- Base of a tow hitch; it passes the pull from three jaws to the vehicle's tail.
- Datum: vehicle centre line, and heights above the ground.
- Jaws: 20 thick and 150 wide at the root, welded on with undersides at 273, 363 and 453. The pin stands 80 behind the plate's rear face.
- Pull: 20 kN straight back, at 328 or 418.
- Tail plate: flat, from 170 to 780 high, tapped M16 at ±80 and heights 328, 418 and 560.
- Pin guide above: 140 wide, from 690 to 720 high, held by two M10 screws at ±55, height 705.
- Outdoors, knocked by drawbars; 100 a year.

Two of the three bolt rows lie exactly at the pull heights, and the jaws' roots end 5 mm inside the bolt line. Each loaded jaw then pulls only 45 mm above or below a bolt row: 10 kN x 45 mm on 185 x 20 mm of plate is 36 MPa. If the nearest pair takes all of it, each M16 carries 10 kN, or 64 MPa on 157 mm².

The plate is flat S355, 20 thick and plasma-cut. That thickness suits the fillet welds of 20 mm jaws and gives the guide's M10 screws a full thread without nuts behind.

It is 220 wide up to 600 high, then narrows to 150 at 730, enough for the guide. The lower edge lies 18 under the lowest jaw and leaves room for its weld.

The part in OpenSCAD (millimetres):

```openscad
// Hitch plate.

$fn = 96;

CLEAR_16 = 17.5;  // clearance hole
HITCH_T = 20;
JAW_T = 20;
JAWS = [273, 363, 453];
PIN_LIFT = 205;
GUIDE_T = 30;
COLLAR_Z = JAWS[2] + JAW_T + 12;
GUIDE_Z = COLLAR_Z + PIN_LIFT;
PLUNGER_Z = GUIDE_Z + GUIDE_T / 2;
HITCH_BOLTS = [for (x = [-80, 80], z = [328, 418, 560]) [x, z]];
GUIDE_SCREWS = [for (x = [-55, 55]) [x, PLUNGER_Z]];

function unit(v) = v / norm(v);
function xy(p) = [p[0], p[1]];

// The arc that rounds corner p, between its neighbours a and b, counterclockwise.
function corner(a, p, b, r) =
    let (
        back = unit(a - p),
        on = unit(b - p),
        half = acos(back * on) / 2,
        centre = p + unit(back + on) * r / sin(half),
        first = p + back * r / tan(half) - centre,
        start = atan2(first[1], first[0]),
        sweep = 180 - 2 * half,
        steps = ceil($fn * sweep / 360)
    )
    [for (i = [0 : steps]) let (t = start + sweep * i / steps)
        centre + r * [cos(t), sin(t)]];

// An outline through corners [u, v, radius], counterclockwise.
module outline(points) {
    n = len(points);
    polygon([for (k = [0 : n - 1])
        each corner(xy(points[(k + n - 1) % n]), xy(points[k]),
                    xy(points[(k + 1) % n]), points[k][2])]);
}

// Half an outline and its mirror image across u = 0.
function both(points) = concat(
    points,
    [for (i = [len(points) - 1 : -1 : 0]) [-points[i][0], points[i][1], points[i][2]]]
);

module holes(d, points) {
    for (p = points) translate(p) circle(d = d);
}

module hitch_plate() {
    translate([0, HITCH_T, 0])
        rotate([90, 0, 0])
            linear_extrude(HITCH_T)
                difference() {
                    outline(both([
                        [110, JAWS[0] - 18, 15],
                        [110, 600, 30],
                        [75, GUIDE_Z + GUIDE_T + 10, 15]
                    ]));
                    holes(CLEAR_16, HITCH_BOLTS);
                    holes(10, GUIDE_SCREWS);
                }
}

hitch_plate();
```
